Mesh gates keep people away from a live transformer when the kiosk's outer doors are open. Each of the four gate leaves needs two uprights, at the hinges and at the free edge: 960 a year.

The gate opening is 2030 mm high. A 3 mm stop plate lies on its threshold and a 3 mm flag on top of one leaf; neither may scrape.

Three cross rails, 25.4 mm deep, join the uprights at the top, middle and bottom. Wire mesh is then welded over the back of the whole frame, so all of it must be flush. On the front, the hinge side takes two weld-on hinges with flaps 16 mm wide, and in each pair one free edge takes a drop bolt on a 17 mm plate and a tab.

Somebody may lean on an upright with 200 N, halfway between two rails. The gates stand in outdoor air.

Square tube of 25.4 mm with a 2 mm wall, in S235, matches the cross rails, so the mesh lies flat on both. Its face is wide enough for the 16 mm hinge flaps and the 17 mm bolt plate.

The tube is sawn to 2014 mm. That leaves 8 mm at the top and bottom of the opening, and 5 mm over the stop plate and the flag. The uprights run the full height and the rails fit between them.

A person leaning between two rails, 994 mm apart, bends the tube with 200 x 994 / 4 = 50 N m. Over about 1240 mm³ that is 40 MPa, and it gives little more than 1 mm.

There are no holes: hinges, bolt, tab, rails and mesh are all welded on. So one plain length serves all eight places, left or right, hinge side or free edge. The finished leaf is powder coated.

The model, in build123d:

```python
"""Guard stile. Sawn box section along x."""

from build123d import *

SMALL_TUBE = 25.4
TUBE_WALL = 2
GUARD_H = 2014
X, Y, Z = Vector(1, 0, 0), Vector(0, 1, 0), Vector(0, 0, 1)
CUT = Mode.SUBTRACT


def about(size, middle=0):
    """The two ends of a size that lies about a middle."""
    return middle - size / 2, middle + size / 2


def box_section(w, h, wall=TUBE_WALL):
    with BuildSketch() as sketch:
        RectangleRounded(w, h, 2 * wall)
        RectangleRounded(w - 2 * wall, h - 2 * wall, wall, mode=CUT)
    return sketch.sketch


def pad(axis, span, section, mode=Mode.ADD):
    """Extrudes a sketch along an axis, from one end of the span to the other."""
    plane, way = {"X": (Plane.YZ.offset(span[0]), X), "Y": (Plane.XZ.offset(-span[0]), Y), "Z": (Plane.XY.offset(span[0]), Z)}[axis]
    extrude(plane.location * section, amount=span[1] - span[0], dir=way, mode=mode)


length = GUARD_H
w = SMALL_TUBE
h = SMALL_TUBE

with BuildPart() as part:
    pad("X", about(length), box_section(w, h))

result = part.part
```
